- Telescopic link between the upper and lower thigh frames of an exoskeleton; sets hip to knee from 370 to 490 mm in 5 mm steps.
- Upper frame: M6 screws on the bar's middle line at 85, 103 and 121 mm from the hip axis, through a 5 mm wall. The frame ends at 130. From 70 mm to that end the bar lies in a channel 24 wide and 14.5 deep, whose walls take the fore-and-aft moment.
- Lower frame: a channel 24 wide, closed at a depth of 20.3 from 197 mm on, runs from 51 to 238 mm from the knee axis. Its end is where the attendant reads the setting.
- Two M6 clamp studs cross the channel at 192 and 226 mm from the knee, with a 5.5 mm spring midway.
- A latch with two teeth presses on the inner face, 5 mm either side of that spring. The teeth are 2.8 × 17.8 and 1.3 high, with a 0.6 mm lead-in.
- Loads: 105 N m fore and aft; 1000 N along the leg, 52 mm inside the bar's middle.
- 100 a year, used indoors.

Two bending loads and a sliding fit decide this bar. It is milled from 7075 and anodised against wear. The section is 23.8 × 20 mm, with 0.2 mm of play in the channel's width.

A 6.5 mm slot passes studs and spring, and its ends stop the travel at both limits. Beside the slot, 105 N m gives about 61 MPa and the sideways 52 N m about 53 MPa. Together that is 114 MPa, far below the alloy's yield.

The bar reaches from 74 to 318 mm. At the shortest setting it ends 1 mm before the channel does, and at the longest 66 mm stay inside. The inner face has 27 notches, 3 wide and 1.4 deep, at 5 mm pitch. Two teeth carry 1000 N on about 16 mm², or 63 MPa. Ticks on the outer face show the setting, and three M6 threads take the upper frame.

The part in FreeCAD (millimetres):

```python
"""Length bar."""

import FreeCAD as App
import Part
from FreeCAD import Vector

THIGH = 455
THIGH_TRAVEL = [length - THIGH for length in (370, 490)]
SLIDE_PLAY = 0.2
GUIDE_END = 238
BAR_Y = 37
BAR_W = 24
BAR_T = 20
BAR_START = 74
BAR_END = 318
BAR_SCREWS, THIGH_LEVERS = [(x, BAR_Y) for x in (85, 103, 121)], [(x, BAR_Y) for x in (192, 226)]
STUD_SLOT = 6.5
TICK_STEP = 5
TICK_DEPTH = 0.25
NOTCH_W = 3
NOTCH_DEPTH = 1.4
THIGH_LATCH_X, THIGH_LATCH_W = (THIGH_LEVERS[0][0] + THIGH_LEVERS[1][0]) / 2, 18


def slot(a, b, width, z0, z1):
    a, b = Vector(a[0], a[1], z0), Vector(b[0], b[1], z0)
    along = (b - a).normalize() * (width / 2)
    side = Vector(-along.y, along.x, 0)
    wire = Part.Wire([
        Part.LineSegment(a - side, b - side).toShape(),
        Part.Arc(b - side, b + along, b + side).toShape(),
        Part.LineSegment(b + side, a + side).toShape(),
        Part.Arc(a + side, a - along, a - side).toShape(),
    ])
    return Part.Face(wire).extrude(Vector(0, 0, z1 - z0))


def stud_slot(x0, x1, z0, z1, y=0):
    """The slot whose ends stop an M6 stud at x0 and at x1."""
    play = (STUD_SLOT - 6) / 2
    return slot((x0 + play, y), (x1 - play, y), STUD_SLOT, z0, z1)


def engrave(shape, ticks, z):
    """V-grooves (x, y0, y1) in the face at height z."""
    grooves = []
    for x, y0, y1 in ticks:
        left = Vector(x - 2 * TICK_DEPTH, y0, z + TICK_DEPTH)
        bottom = Vector(x, y0, z - TICK_DEPTH)
        right = Vector(x + 2 * TICK_DEPTH, y0, z + TICK_DEPTH)
        groove = Part.Face(Part.makePolygon([left, bottom, right, left]))
        grooves.append(groove.extrude(Vector(0, y1 - y0, 0)))
    return shape.cut(grooves)


def scale_ticks(start, travel, edge):
    return [(start + k * TICK_STEP, edge - (3 if k % 2 else 5), edge + 1) for k in range(round((travel[1] - travel[0]) / TICK_STEP) + 1)]


def notch_row(start, travel):
    """A notch for each of a latch's two teeth at every step of a setting."""
    return [start + k * TICK_STEP for k in range(-1, round((travel[1] - travel[0]) / TICK_STEP) + 2)]


def cross_slots(places, length, z0, z1, width=NOTCH_W):
    reach = (length - NOTCH_W) / 2
    return [slot((x, -reach), (x, reach), width, z0, z1) for x in places]


THIGH_TICKS = scale_ticks(THIGH + THIGH_TRAVEL[0] - GUIDE_END, THIGH_TRAVEL, BAR_W / 2)
THIGH_NOTCHES = notch_row(THIGH + THIGH_TRAVEL[0] - THIGH_LATCH_X, THIGH_TRAVEL)


def length_bar_blank():
    half = (BAR_W - SLIDE_PLAY) / 2
    bar = Part.makeBox(BAR_END - BAR_START, 2 * half, BAR_T, Vector(BAR_START, -half, -BAR_T))
    bar = bar.makeFillet(4, [e for e in bar.Edges if e.BoundBox.ZLength > BAR_T / 2])
    bar = bar.cut(stud_slot(THIGH + THIGH_TRAVEL[0] - THIGH_LEVERS[1][0], THIGH + THIGH_TRAVEL[1] - THIGH_LEVERS[0][0], -BAR_T - 1, 1))
    return bar.cut([Part.makeCylinder(3, BAR_T + 2, Vector(x, 0, -BAR_T - 1)) for x, _ in BAR_SCREWS])


part = length_bar_blank()
part = engrave(part, THIGH_TICKS, 0)
part = part.cut(cross_slots(THIGH_NOTCHES, THIGH_LATCH_W, -BAR_T - 1, NOTCH_DEPTH - BAR_T))

result = part
Part.show(result)
```
